Inside a thin steel cup gear, six screws clamp the cup's boss to an output flange, and this part spreads their load and centres the cup. Let the cup's inner floor be z = 0, plus toward the open end. The boss is Ø26 and 2.5 mm thick with a Ø10 bore, and the flange behind it has a Ø10 H7 bore; outside Ø26 the floor is a thin diaphragm that must bend freely. The M5 cap screws, heads Ø8.5 and 5 high, stand on Ø19 at 0°, ±55°, 180° and 180° ± 55°, each pulling about 10 kN. Two 3 × 12 mm spring dowels on Ø16 at ±90° pass through into the flange, to a depth of z = −10. The cup's bore is Ø37, and a spinning cam begins at z = 17. The joint passes 87 Nm, and we build 3,000 a year.

The plate has to press evenly on the boss and leave the diaphragm alone. It is Ø28, because the screw heads reach out to Ø27.5 and need support. A 1 mm round on the underside ends the contact at Ø26, exactly the edge of the boss, and lifts the rim off the bending floor.

A Ø9.98 spigot, 6 mm long, goes through the 2.5 mm boss and 3.5 mm into the flange's bore. It alone centres the cup, so the Ø5.3 screw holes need no close fit. The plate is 2.5 mm thick, and the 12 mm dowels end 0.5 mm below its face. The heads beside them overlap them by 0.3 mm and keep them in.

C45 is enough for a part that nothing rubs on. It is turned from bar, with spigot and seating face square to each other, then drilled. A Ø7 hole runs through the middle.

The part in OpenSCAD (millimetres):

```openscad
/*
Clamp plate. Spreads the screws' load over the cup's boss; its spigot alone centres the cup on the output flange.

The cup's inner floor, the brief's z = 0, lies at z = -21.5 here; +Z is toward the cup's open end in both.
*/

$fn = 96;
eps = 0.01;

CLEAR_D = 5.3;  // M5, ISO 273 fine
LEAD_IN = 0.5;
EDGE = 0.3;
BREAK = 0.2;
SLIP = 0.02;
DOWEL_D = 3;
OUTPUT_Z = -37;
OUTPUT_W = 14.5;
OUTPUT_BORE = 10;
INNER_Z = OUTPUT_Z + OUTPUT_W;
RECESS_DEPTH = 1.5;
SEAT_Z = INNER_Z - RECESS_DEPTH;
BOSS_T = 2.5;
FLOOR_Z = SEAT_Z + BOSS_T;
CUP_CIRCLE = 19;
CUP_STEP = 55;
CUP_ANGLES = [for (side = [0, 180], k = [-1:1]) side + k * CUP_STEP];
DOWEL_CIRCLE = 16;
DOWELS = 2;
DOWEL_START = 90;
PLATE_D = 28;
PLATE_T = 2.5;
PLATE_BORE = 7;
PLATE_SPIGOT_L = 6;
PLATE_ROUND = 1;
PLATE_Z = FLOOR_Z + PLATE_T;

spigot_d = OUTPUT_BORE - SLIP;
tip_z = FLOOR_Z - PLATE_SPIGOT_L;

// The section of the turned piece, as (radius, z).
module half_section() {
    polygon(concat(
        [
            [PLATE_BORE / 2, tip_z],
            [spigot_d / 2 - LEAD_IN, tip_z],
            [spigot_d / 2, tip_z + LEAD_IN],
            [spigot_d / 2, FLOOR_Z]
        ],
        [for (i = [0:24]) let (a = -90 + i * 90 / 24)
            [PLATE_D / 2 - PLATE_ROUND + PLATE_ROUND * cos(a),
             FLOOR_Z + PLATE_ROUND + PLATE_ROUND * sin(a)]],
        [
            [PLATE_D / 2, PLATE_Z - BREAK],
            [PLATE_D / 2 - BREAK, PLATE_Z],
            [PLATE_BORE / 2, PLATE_Z]
        ]
    ));
}

module plate_hole(d) {
    translate([0, 0, FLOOR_Z - eps])
        cylinder(d = d, h = PLATE_T + 2 * eps);
}

module dowel_hole() {
    plate_hole(DOWEL_D);
    translate([0, 0, PLATE_Z - EDGE])
        cylinder(r1 = DOWEL_D / 2, r2 = DOWEL_D / 2 + EDGE + eps, h = EDGE + eps);
}

difference() {
    rotate_extrude() half_section();

    for (angle = CUP_ANGLES)
        rotate([0, 0, angle])
            translate([CUP_CIRCLE / 2, 0, 0])
                plate_hole(CLEAR_D);

    for (i = [0:DOWELS - 1])
        rotate([0, 0, DOWEL_START + i * 360 / DOWELS])
            translate([DOWEL_CIRCLE / 2, 0, 0])
                dowel_hole();
}
```
